Two motor-pump units must ride behind the shank of a powered leg. Design their bracket; two a year, used indoors.

Datum: the knee axis on the shank's centreline; x points back, y sideways, z up. The shank is 50 mm square and widens below z = -160. It offers M5 threads in both sides at x = 16, z = -89 and -112, and in its back at y = ±18.5, z = -71 and -145. A cylinder's head leans out of the back and needs an opening 24 mm wide above z = -110.

The units stand at z = -121, centred on x = 58, y = ±51, on bases 38 x 40 mm. Each has a boss, 36 x 24 mm, at y = ±44.2 that reaches 10 mm down to its motor's face, and M4 threads at x = 44 and 72, y = ±66. A unit weighs 1.15 kg; allow knocks of 5 g.

I print one ABS piece that wraps the shank on three sides and carries a shelf. It is built upright, so the pump seats are top faces and come out flat.

The shelf is 9.7 mm thick, 0.3 mm less than the length of the bosses, so each motor's face ends 0.3 mm below its underside. It needs that play: the underside prints on supports and the motors, 42 mm across, overlap the windows' rims, so a 10 mm shelf that came out only 0.2 mm too thick would keep them off their bosses. It is 158 mm wide with a slotted window for each boss, 0.25 mm clear all round. At 5 g the two units weigh 113 N, 28 mm behind the back plate: 3.2 N m, or 2.5 MPa in the 9.7 mm shelf where the plate, 80 mm wide, holds it.

Its wings reach 50 mm out beyond the cheeks, so a triangular rib, 27 mm high, braces each from above.

Cheeks of 3.75 mm and a back of 5 mm take eight countersunk M5 screws. The back is cut out 24 mm wide down to z = -110 for the cylinder. The piece ends at z = -157, just above the shank's flare.

The part in CadQuery (millimetres):

```python
"""Holder."""

import cadquery as cq

SIDES = (-1, 1)
UPPER_W = 50
HOLDER_FRONT, HOLDER_CHEEK, HOLDER_BACK_T, HOLDER_BACK_W, HOLDER_FIT = 4, 4, 5, 80, 0.25
HOLDER_WAY, HOLDER_WAY_Z = 24, -110  # for the knee cylinder's head and its fitting
HOLDER_BOTTOM, HOLDER_CHEEK_TOP, HOLDER_TOP = -157, -62, -55
SHELF_TOP, SHELF_T, SHELF_W, SHELF_BACK, GUSSET_H, GUSSET_FRONT = -121, 9.7, 158, 81, 27, 23  # the bosses are 10 long, so the motors seat on them and clear the shelf
HOLDER_SIDE_SCREWS = [(16, -89), (16, -112)]  # x, z
HOLDER_BACK_SCREWS = [(s * 18.5, z) for z in (-71, -145) for s in SIDES]  # y, z
HOLDER_SPARE_HOLE = (12, -133)
PUMP_X = 58
PUMP_Y = 51
PUMP_BOLTS = [(i * 14, j * 15) for i in SIDES for j in SIDES]
BELL_BOSS_L = 36
BELL_BOSS_W = 24
BELL_SCREWS = [(x, y) for x, y in PUMP_BOLTS if y < 0]  # they hold it to the shelf from below, beside the motor
MODULE = 0.8
TEETH = 17
GEAR_Y = MODULE * TEETH / 2


def slab(x, y, z):
    """A box between two x, two y and two z."""
    return cq.Workplane("XY", origin=(x[0], y[0], z[0])).box(
        x[1] - x[0], y[1] - y[0], z[1] - z[0], centered=False
    )


def both(width):
    return (-width / 2, width / 2)


back, inner = UPPER_W / 2, UPPER_W / 2 + HOLDER_FIT
outer, under = back + HOLDER_CHEEK, SHELF_TOP - SHELF_T

shelf = slab((GUSSET_FRONT, SHELF_BACK), both(SHELF_W), (under, SHELF_TOP)).edges("|Z and >X").fillet(24)
gussets = (
    cq.Workplane("YZ", origin=(GUSSET_FRONT, 0, SHELF_TOP))
    .polyline([(-SHELF_W / 2, 0), (SHELF_W / 2, 0), (outer, GUSSET_H), (-outer, GUSSET_H)])
    .close()
    .extrude(back + HOLDER_BACK_T - GUSSET_FRONT)
)
part = (
    shelf
    .union(slab((HOLDER_FRONT, back), both(2 * outer), (HOLDER_BOTTOM, HOLDER_CHEEK_TOP)))
    .union(slab((back, back + HOLDER_BACK_T), both(HOLDER_BACK_W), (HOLDER_BOTTOM, HOLDER_TOP)))
    .union(gussets)
    .cut(slab((0, back), both(2 * inner), (HOLDER_BOTTOM, HOLDER_TOP)))
)

for s in SIDES:
    cheek = cq.Workplane(cq.Plane(origin=(0, s * outer, 0), xDir=(-s, 0, 0), normal=(0, s, 0)))
    part = (
        part.copyWorkplane(cheek)
        .pushPoints([(-s * x, z) for x, z in HOLDER_SIDE_SCREWS])  # seats for ISO 10642 M5
        .cskHole(5.5, 5.5 + 2 * 2.85, 90, depth=HOLDER_CHEEK)
        .copyWorkplane(cheek)
        .pushPoints([(-s * HOLDER_SPARE_HOLE[0], HOLDER_SPARE_HOLE[1])])
        .hole(4, HOLDER_CHEEK)
    )

shelf_top = cq.Workplane("XY", origin=(PUMP_X, 0, SHELF_TOP))
part = (
    part.copyWorkplane(shelf_top)
    .pushPoints([(x, s * (PUMP_Y - y)) for s in SIDES for x, y in BELL_SCREWS])
    .hole(4.5, SHELF_T)
)
windows = (  # for the bell housings' bosses
    shelf_top.pushPoints([(0, s * (PUMP_Y - GEAR_Y)) for s in SIDES])
    .slot2D(BELL_BOSS_L + 2 * HOLDER_FIT, BELL_BOSS_W + 2 * HOLDER_FIT)
    .extrude(-SHELF_T)
)
part = part.cut(windows)

part = (
    part.copyWorkplane(cq.Workplane("YZ", origin=(back + HOLDER_BACK_T, 0, 0)))
    .pushPoints(HOLDER_BACK_SCREWS)
    .cskHole(5.5, 5.5 + 2 * 2.85, 90, depth=HOLDER_BACK_T)
)
way = (
    cq.Workplane("YZ", origin=(back, 0, HOLDER_TOP))
    .box(HOLDER_WAY, 2 * (HOLDER_TOP - HOLDER_WAY_Z), HOLDER_BACK_T, centered=(True, True, False))
    .edges("|X")
    .fillet(HOLDER_WAY / 4)
)

result = part.cut(way)
```
